This is the cross member of a delivery vehicle's steered front axle. Its wheels run 280 mm either side of the centre, and their kingpins stand at 232 mm. Each kingpin is held by an upper and a lower plate, which must stand 50 mm apart, with the middle of that gap 3.9 mm above the wheel axis. The steering knuckle between them sweeps a radius of 31 mm about the kingpin. At the centre, a lengthwise pin with a 32 mm spigot crosses at wheel-axis height, is welded to the cross member and carries the whole axle. A kerb can push one wheel back with 2 kN. The yearly need is 50.

The gap between the kingpin plates gives the height: a tube 50 mm high takes one plate on its top and one on its underside, with no packing. I choose 50 × 30 mm tube with a 3 mm wall in S235, sawn to length.

The kerb blow bends it in the horizontal plane. Beside the pin the moment is 2 kN × 264 mm = 528 N m, and the section modulus there is about 4000 mm³, so the stress is about 130 MPa. At the middle of the pin's hole the tube alone has only about 1650 mm³ left, and 560 N m would put 340 MPa on it, above the steel's yield point of 235 MPa. So the pin must bridge the hole: it is welded in all round, at front and back, with 3 mm fillets. The moment puts 560 N m / 30 mm = 19 kN on each weld, which is about 90 MPa on 100 mm of weld with a throat of 2.1 mm.

The tube is 396 mm long. Its ends lie 198 mm from the centre, 3 mm short of the knuckle's sweep, which leaves the plates as much tube to weld to as possible. A 32.2 mm hole is milled through front and back, 3.9 mm below the tube's middle. It stops 5 mm above the underside and leaves the lower wall whole.

CAD program (CadQuery, mm):

```python
"""Front beam, from the tube's own middle, which lies 3.9 mm above the wheel axis: x points up, and z runs along the tube."""

import cadquery as cq

TUBE_WALL = 3
ROLL_SPIGOT = 32
BEAM_DEPTH, BEAM_H, BEAM_HALF, BEAM_Z = 30, 50, 198, 3.9


def square_tube(w, h, wall, length):
    """A length of cold-formed tube about the origin, along z."""
    bore = cq.Workplane("XY").box(w - 2 * wall, h - 2 * wall, length)
    return cq.Workplane("XY").box(w, h, length).edges("|Z").fillet(wall).cut(bore)


def beam(height, length):
    """Its height lies along x, and the roll pin passes through along y."""
    pin = (
        cq.Workplane("XZ", origin=(-BEAM_Z, 0, 0))
        .circle((ROLL_SPIGOT + 0.2) / 2)
        .extrude(BEAM_DEPTH, both=True)
    )
    return square_tube(height, BEAM_DEPTH, TUBE_WALL, length).cut(pin)


result = beam(BEAM_H, 2 * BEAM_HALF)
```
